Design the positive electrode of one flat-wound lithium iron phosphate core, storing at least 140 Ah and delivering 252 A. It is wound with an anode strip 0.135 mm thick and 184 mm high and two separators 0.014 mm thick and 186 mm high, all centred on one mid-height, round two centres 137 mm apart; the finished core may be 34 mm thick. No coated edge of the cathode may reach past the anode. The current leaves upward into a folded aluminium foil bundle 50 mm wide, centred 42.5 mm to the left of the core's middle, whose underside is 94.2 mm above mid-height. Bought coating stores about 320 mAh per cm³ and comes on foil 0.015 mm thick. The yearly need is 2,000,000.

Capacity comes from face area times coat thickness, within the core's 34 mm. I use bought aluminium foil coated on both sides to 0.18 mm, so each coat is 0.0825 mm and stores 2.64 mAh/cm².

The strip is notched and wound flat with its neighbours. It makes 46 turns of 325 mm on average. At 182 mm high, two faces give 2 x 46 x 0.325 x 0.182 = 5.4 m², or 144 Ah. With 47 turns of anode and separators the core is 32.3 mm thick.

The height leaves the anode 1 mm over at top and bottom. The spiral is drawn as nine closed rings, each 0.92 mm thick and holding about five turns.

The upper edge is notched away except over the 50 mm where current leaves. There, tabs rise from both straight sides of every turn and bend together into a flat pad 94.2 mm above mid-height, against the foil bundle.

The model, in CadQuery:

```python
"""Cathode."""

import cadquery as cq

WIDTH = 174.2
DEPTH = 71.9
WRAP_T = 0.15
BASE_T = 1
TURNS, EYE_R, CORE_RUN = 46, 0.2, 137  # cathode turns, radius of the core's empty eye, distance between the two winding centres
CATHODE_T = 0.18
CATHODE_H = 182
ANODE_T = 0.135
SEPARATOR_T, SEPARATOR_H = 0.014, 186  # ceramic-coated porous polyethylene
FOLD_T = 0.1
RINGS = 9  # each ring that is drawn holds about five turns of its strip
CATHODE_RING = CATHODE_T * TURNS / RINGS
ANODE_RING, SEPARATOR_RING = (strip * (TURNS + 1) / (RINGS + 1) for strip in (ANODE_T, SEPARATOR_T))
RING_PITCH = CATHODE_RING + ANODE_RING + 2 * SEPARATOR_RING
ANODE_R = EYE_R + SEPARATOR_RING
SEPARATOR_R = ANODE_R + ANODE_RING
CATHODE_R = SEPARATOR_R + SEPARATOR_RING
CORE_R = CATHODE_R + RINGS * RING_PITCH
SPACER_T = 1
BAG_T = 0.1
BAG_Z = WRAP_T + BASE_T + SPACER_T
CORE_Z = BAG_Z + BAG_T + FOLD_T + SEPARATOR_H / 2
FOIL_X = 42.5
FOIL_W = 50
FOIL_RISE = 1.2
FOIL_Z = CORE_Z + SEPARATOR_H / 2 + FOIL_RISE


def flat_turn(radius, thickness, low, high):
    outer = 2 * (radius + thickness)
    inner = 2 * radius
    return (
        cq.Workplane("XY", origin=(0, 0, low))
        .slot2D(CORE_RUN + outer, outer)
        .slot2D(CORE_RUN + inner, inner)
        .extrude(high - low)
    )


def wound_strip(radius, thickness, rings, low, high):
    # the spiral is drawn as closed rings
    strip = flat_turn(radius, thickness, low, high)
    for ring in range(1, rings):
        strip = strip.union(flat_turn(radius + ring * RING_PITCH, thickness, low, high))
    return strip


radius = CATHODE_R
thickness = CATHODE_RING
height = CATHODE_H
rings = RINGS
tab_x = -FOIL_X

# the strip's top edge is notched to leave the tabs; their bare roots are drawn as thick as the coat
top = FOIL_Z - CORE_Z
notches = (
    cq.Workplane("XY", origin=(0, 0, height / 2))
    .rect(WIDTH, DEPTH)
    .extrude(top)
    .cut(cq.Workplane("XY", origin=(tab_x, 0, height / 2)).rect(FOIL_W, DEPTH).extrude(top))
)
# above the separators the tabs bend over onto each other
gather = cq.Workplane("XY", origin=(tab_x, 0, top)).rect(FOIL_W, 2 * CORE_R).extrude(-FOIL_RISE / 2)

result = wound_strip(radius, thickness, rings, -height / 2, top).cut(notches).union(gather)
```
